- Fixed hub inside a pyramid twisty puzzle; 50,000 a year.
- Datum: the puzzle's middle. Four axle directions: +z, and three 19.5° below horizontal at bearings 90°, 210° and 330°.
- On each axle a 5 mm sleeve, bore 2.7, is clamped with its end 8 mm from the middle. Its 2.6 mm thread-forming screw reaches to 1.8 mm from the middle; the last 2.1 mm is point.
- Opposite each axle, a 3 mm ball is sprung outward, its centre moving between 15.0 mm out, under a plain sole, and 15.6 mm, in a sole's dimple 3.6 mm across with a 25° slope. Its spring, 2.8 mm across, is seated 9.1 mm out.
- Round each axle a stem turns, 8.4 mm across from 8.6 mm out, widening to 9.7 mm at 15.6 mm.
- Pieces with soles on a 16.5 mm sphere pass over the hub. Pressed inward anywhere, they must ride on without catching.
- Screw pull: up to 330 N, estimated. Greased.
- Mould slides move only square to the mould's opening.

The hub must grip four screws, guide four balls and act as a track. Acetal does all three: it takes a formed thread and slides well.

Arms 5.3 mm across, twice the screw, surround 2.0 mm pilots. Less the point and a 0.3 mm countersink, 3.8 mm of full thread remains: 330 N/(π x 2.6 x 3.8) = 11 MPa in shear.

Barrels bored 3.1 mm, the moulded one widening to 3.2 mm at its mouth, end at 16 mm radius, 0.5 mm under the soles. Three rails and three webs, up to 2 mm thick, join them at that same radius, so a piece pressed inward finds a support between barrels. Their bevelled edges lead it on.

It is injection moulded with one arm and its barrel along the draw. The rails stay open to 20 mm across inside, so the mould can reach the arms. The bores of the three slanting barrels and the four pilots are drilled in one jig, since square slides cannot form the slanting ones.

CAD program (CadQuery, mm):

```python
"""Core. The pilots and the slanting barrels are drilled, not formed by angled pins"""

from math import asin, cos, degrees, radians, sin, sqrt, tan
import cadquery as cq

DRAFT = 0.5
TRACK_R = 20  # top of the feet of the pieces that pass over the hub; their soles lie FOOT further in
FOOT = 3.5
ARM_D, ARM_L = 5.3, 8
PILOT_D, CORING_D, DRILL_POINT = 2, 1.8, 118
SCREW_D = 2.6
BALL_D, BALL_PLAY = 3, 0.1
DIMPLE_D, DIMPLE_SLOPE = 3.6, 25
BARREL_D, BARREL_L, BARREL_GAP, WEB = 5.3, 7, 0.5, 2  # holds ball and spring, clears the soles, stands on a web
OPENING_D, BEVEL = 20, 0.6  # inside the rails, and their lead-in; with the webs they carry a piece that the hand presses inward
CLICK_D = 2.8
CLICK_WIRE = 0.3
CLICK_L = 5.5
SOLE = TRACK_R - FOOT
BARREL_END = SOLE - BARREL_GAP
DIMPLE_RIM = sqrt(SOLE**2 - DIMPLE_D**2 / 4)
DIMPLE_END = DIMPLE_RIM + DIMPLE_D / 2 * tan(radians(DIMPLE_SLOPE))
BALL_SEAT = DIMPLE_END - BALL_D / 2 / cos(radians(DIMPLE_SLOPE))
CLICK_SEAT = BALL_SEAT - sqrt(BALL_D**2 / 4 - (CLICK_D / 2 - CLICK_WIRE) ** 2) - CLICK_L
LEAN = degrees(asin(1 / 3))  # of a face to the upright
THIRDS = (90, 210, 330)
UP = cq.Vector(0, 0, 1)


def normals(rise, bearings):
    r, z = cos(radians(rise)), sin(radians(rise))
    return [cq.Vector(r * cos(radians(a)), r * sin(radians(a)), z) for a in bearings]


SLANTING = normals(-LEAN, THIRDS)  # the core's arms, but for the upright one
DRILLED = [(PILOT_D, n, ARM_L, 0) for n in (UP, *SLANTING)] + [(BALL_D + BALL_PLAY, -n, BARREL_END, CLICK_SEAT) for n in SLANTING]  # size, way, mouth, end


def across(normal, distance):
    return cq.Plane(normal * distance, normal=normal)


def pin(d, z0, z1):
    """A drafted peg, boss or hole on the z axis: d across at z0, wider toward z1."""
    way = UP if z1 > z0 else -UP
    length = abs(z1 - z0)
    return cq.Workplane(obj=cq.Solid.makeCone(d / 2, d / 2 + length * tan(radians(DRAFT)), length, cq.Vector(0, 0, z0), way))


def fan(a, b):
    """A plate with a bevelled rim, from the barrel along a to the barrel along b."""
    rim = BARREL_END - BEVEL / 2
    return (
        cq.Workplane(cq.Plane((0, 0, 0), xDir=a, normal=a.cross(a.cross(b))))
        .polyline([(rim + BEVEL, 0), (rim, WEB / 2), (0, WEB / 2), (0, -WEB / 2), (rim, -WEB / 2)])
        .close()
        .revolve(degrees(a.getAngle(b)), (0, 0, 0), (0, 1, 0))
    )


def web(way):
    """From a slanting barrel down to the upright one."""
    top = way.z * BARREL_END  # full thickness here, thinner below
    low = WEB / 2 - (top + SOLE) * tan(radians(DRAFT))
    high = WEB / 2 + (SOLE - top) * tan(radians(DRAFT))
    wedge = (
        cq.Workplane(cq.Plane((0, 0, 0), xDir=UP, normal=way - UP * way.z))
        .polyline([(-SOLE, -low), (SOLE, -high), (SOLE, high), (-SOLE, low)])
        .close()
        .extrude(SOLE, both=True)
    )
    return fan(way, -UP).intersect(wedge)


def rail(a, b):
    """From one slanting barrel to the next, leaving the arms open to the mould."""
    return fan(a, b).cut(pin(OPENING_D, -ARM_L, BARREL_END))


def moulded_core():
    """Four arms, and opposite each a barrel. Three rails and three webs join the barrels to an open ball under the feet.
    The pin in the upright barrel also cores out the hub."""
    root = BARREL_END - BARREL_L
    arm = pin(ARM_D, ARM_L, 0)
    core = arm.union(pin(BARREL_D, -BARREL_END, 0).edges("<Z").chamfer(BEVEL))
    for n in SLANTING:
        barrel = (
            cq.Workplane(cq.Plane((0, 0, 0), xDir=-n, normal=n.cross(UP)))
            .polyline([
                (root / 2, 0),
                (root, BARREL_D / 2),
                (BARREL_END - BEVEL, BARREL_D / 2),
                (BARREL_END, BARREL_D / 2 - BEVEL),
                (BARREL_END, 0),
            ])
            .close()
            .revolve(360, (0, 0, 0), (1, 0, 0))
        )
        core = core.union(cq.Workplane(obj=arm.val().moved(across(n, 0).location))).union(barrel)
    for n in SLANTING:
        core = core.union(web(-n))
    for a, b in zip(SLANTING, SLANTING[1:] + SLANTING[:1]):
        core = core.union(rail(-a, -b))
    ball = cq.Workplane("XY").sphere(BARREL_END).rotate((0, 0, 0), (0, 0, 1), 30)
    return (
        core.intersect(ball)
        .cut(pin(CORING_D, ARM_L / 2, -BARREL_END))
        .cut(pin(BALL_D + BALL_PLAY, -CLICK_SEAT, -BARREL_END))
    )


core = moulded_core()
for d, way, mouth, end in DRILLED:
    point = cq.Solid.makeCone(d / 2, 0, d / 2 / tan(radians(DRILL_POINT / 2)), way * end, -way)
    core = (
        core.copyWorkplane(cq.Workplane(across(way, mouth)))
        .hole(d, mouth - end)
        .cut(cq.Workplane(obj=point))
    )
for n in (UP, *SLANTING):
    core = core.copyWorkplane(cq.Workplane(across(n, ARM_L))).cskHole(PILOT_D, SCREW_D, 90, ARM_L / 2)

result = core
```
